This part lies under an air cylinder, ties its two end blocks together, stops the slider from rolling and holds position switches. Measured from the tube's axis, the block feet are 21.5 mm down, the machine plate is 23.5 mm in front, and slider pads sweep 17.9 mm to each side, pressing with up to 14 N; the blocks' outer ends are 267 mm apart, and each has two M4 threads, 7.1 mm deep, 12 mm from its end, 7 mm in front of the axis and 13 mm behind, for low-head screws 10 mm long with heads 7 × 2.8 mm. Switches need a slot open below, 5.4 mm wide at the mouth, 6.6 mm inside and 5.5 mm deep, centred 16 mm in front of the axis; a sister version will send air from end to end through this part, 10 mm of height is free, and 3,000 a year are needed indoors.

Everything except the screw holes runs the full length, so the part is an anodised 6063 extrusion, sawn and milled to 267 mm. The die forms the switch slot and the 3.5 mm air passage at no extra machining.

The section is 41 × 7 mm. It starts 22.5 mm in front of the axis, 1 mm short of the machine plate, and ends 18.5 mm behind it, so the pads stay on the rail. A thickness of 7 mm leaves 1.5 mm above the switch slot.

The screw heads sit in counterbores 7.5 mm wide and 3 mm deep, 0.2 mm below the surface. That leaves 4 mm under each head, one screw diameter, and sends 6 mm of screw into the block. The air passage lies 6.5 mm behind the axis, where it misses the nearer counterbore by 1 mm.

The model, in CadQuery:

```python
"""Switch rail. x runs from mid-length, y backward from the tube's axis, and z up from the rail's underside, 28.5 mm below that axis."""

import cadquery as cq

STROKE = 150
LENGTH = 117 + STROKE
RAIL_W, RAIL_T, RAIL_CORNER = 41, 7, 0.5
RAIL_FRONT = -22.5
GROOVE_Y = RAIL_FRONT + 6.5
GROOVE_W, GROOVE_DEPTH = 6.6, 5.5
GROOVE_MOUTH, GROOVE_LIP = 5.4, 0.9
PASSAGE_D, PASSAGE_Y = 3.5, 6.5  # carries air only in the version piped at one end
RAIL_SCREW_X, RAIL_SCREW_YS = 12, (-7, 13)
RAIL_HOLE_D, RAIL_CBORE_D, RAIL_CBORE_DEPTH = 4.5, 7.5, 3  # for DIN 7984 M4: the low head leaves a grip of one diameter


def chamfered_square(y0, y1, z0, z1, foot, top):
    """The corners of an extruded section, counter-clockwise in y and z."""
    return [(y0 + foot, z0), (y1 - foot, z0), (y1, z0 + foot), (y1, z1 - top), (y1 - top, z1), (y0 + top, z1), (y0, z1 - top), (y0, z0 + foot)]


def groove_flank(side):
    """One flank of the switch groove, from its mouth up."""
    mouth, wall = GROOVE_Y + side * GROOVE_MOUTH / 2, GROOVE_Y + side * GROOVE_W / 2
    return [(mouth, 0), (mouth, GROOVE_LIP), (wall, GROOVE_LIP + abs(wall - mouth)), (wall, GROOVE_DEPTH)]


RAIL_OUTLINE = chamfered_square(RAIL_FRONT, RAIL_FRONT + RAIL_W, 0, RAIL_T, RAIL_CORNER, RAIL_CORNER)
RAIL_SECTION = [RAIL_OUTLINE[0], *groove_flank(-1), *groove_flank(1)[::-1], *RAIL_OUTLINE[1:]]
ENDS = (-1, 1)
RAIL_SCREWS = [(end * (LENGTH / 2 - RAIL_SCREW_X), y) for end in ENDS for y in RAIL_SCREW_YS]
UNDERSIDE = cq.Plane(origin=(0, 0, 0), xDir=(-1, 0, 0), normal=(0, 0, -1))

result = (
    cq.Workplane("YZ", origin=(-LENGTH / 2, 0, 0))
    .polyline(RAIL_SECTION)
    .close()
    .moveTo(PASSAGE_Y, RAIL_T / 2)
    .circle(PASSAGE_D / 2)
    .extrude(LENGTH)
    .copyWorkplane(cq.Workplane(UNDERSIDE))
    .pushPoints(RAIL_SCREWS)
    .cboreHole(RAIL_HOLE_D, RAIL_CBORE_D, RAIL_CBORE_DEPTH)
)
```
